The sheet cover around a lifting carriage is open at the back, left and right, between a steel plate and the cover's side. Each gap needs a panel.

Datum: a row of M6 threads in the plate, at mid-height; x outward, y to the front.
- Threads at heights 0 and ±320; the panel lies on the plate's front face
- The gap is 760 high
- Inner face of the cover's side at x = 276. The side is 2 mm sheet with M6 clearance holes at y = 28, at the same three heights; it must come off from outside
- Five cables and hoses pass through the right panel between x = 145 and 230, at height -250, and must not chafe
- Two per machine, 80 a year

Left and right gaps are mirror images. A panel whose screw rows are symmetrical about mid-height can simply be turned over, so one part serves both.

It is 3 mm DC01, laser-cut and folded once. The flat part runs from 16 inside the screw row out to the cover's side. There a flange turns 42 forward and backs the side sheet. The cover's screws come from outside, no hand can hold a nut inside, and the sheet is too thin to tap. The flange therefore has 9 mm holes for M6 blind rivet nuts.

The lines pass through a slot 110 x 40 with round ends, which takes an oval grommet. On the panel that is turned over, the slot lands 250 above the middle. No line uses it there, and a grommet trims it all the same.

CAD program (CadQuery, mm):

```python
"""Cover back. Origin: on its middle screw, in the steel plate's front face. Y points to the back here, so the brief's y = 28 is -28.
Turned over, it serves the other side."""

import cadquery as cq


def grid(us, vs):
    return [(u, v) for u in us for v in vs]


def row(count, pitch, first=None):
    """Evenly spaced places, about zero unless the first is given."""
    first = -(count - 1) * pitch / 2 if first is None else first
    return [first + k * pitch for k in range(count)]


CLEAR = {3: 3.4, 5: 5.5, 6: 6.6, 8: 9, 10: 11, 12: 13.5, 16: 17.5, 20: 22}  # ISO 273
RIVET_NUT = {5: (7, 12), 6: (9, 14), 8: (11, 16), 12: (16, 22)}  # hole, length; for walls too thin to tap
WING_Z = (1870, 2630)
COVER_HALF = 510
COVER_T = 2
BACK_T = 3
COVER_SCREWS, COVER_SCREW_Y, BACK_SCREW_X = row(3, 320), -28, 232
HOSE_HOLE, HOSE_SLOT = (420, 2000), (110, 40)
BACK_WIDTH = COVER_HALF - COVER_T - BACK_SCREW_X

# Sheet bent at its corner, with an inside radius of one thickness
back = (
    cq.Workplane("XY")
    .moveTo(-16, 0)
    .lineTo(BACK_WIDTH - 2 * BACK_T, 0)
    .tangentArcPoint((BACK_WIDTH, -2 * BACK_T), relative=False)
    .lineTo(BACK_WIDTH, -42)
    .lineTo(BACK_WIDTH - BACK_T, -42)
    .lineTo(BACK_WIDTH - BACK_T, -2 * BACK_T)
    .tangentArcPoint((BACK_WIDTH - 2 * BACK_T, -BACK_T), relative=False)
    .lineTo(-16, -BACK_T)
    .close()
    .extrude((WING_Z[1] - WING_Z[0]) / 2, both=True)
)

cover_holes = (
    cq.Workplane("XZ")
    .pushPoints(grid([0], COVER_SCREWS))
    .circle(CLEAR[6] / 2)
    .extrude(BACK_T)
)
rivet_nut_holes = (
    cq.Workplane("YZ")
    .workplane(offset=BACK_WIDTH - BACK_T)
    .pushPoints(grid([COVER_SCREW_Y], COVER_SCREWS))
    .circle(RIVET_NUT[6][0] / 2)
    .extrude(BACK_T)
)
hose_slot = (
    cq.Workplane("XZ")
    .center(HOSE_HOLE[0] - BACK_SCREW_X, HOSE_HOLE[1] - sum(WING_Z) / 2)
    .slot2D(*HOSE_SLOT)
    .extrude(BACK_T)
)

result = back.cut(cover_holes).cut(rivet_nut_holes).cut(hose_slot)
```
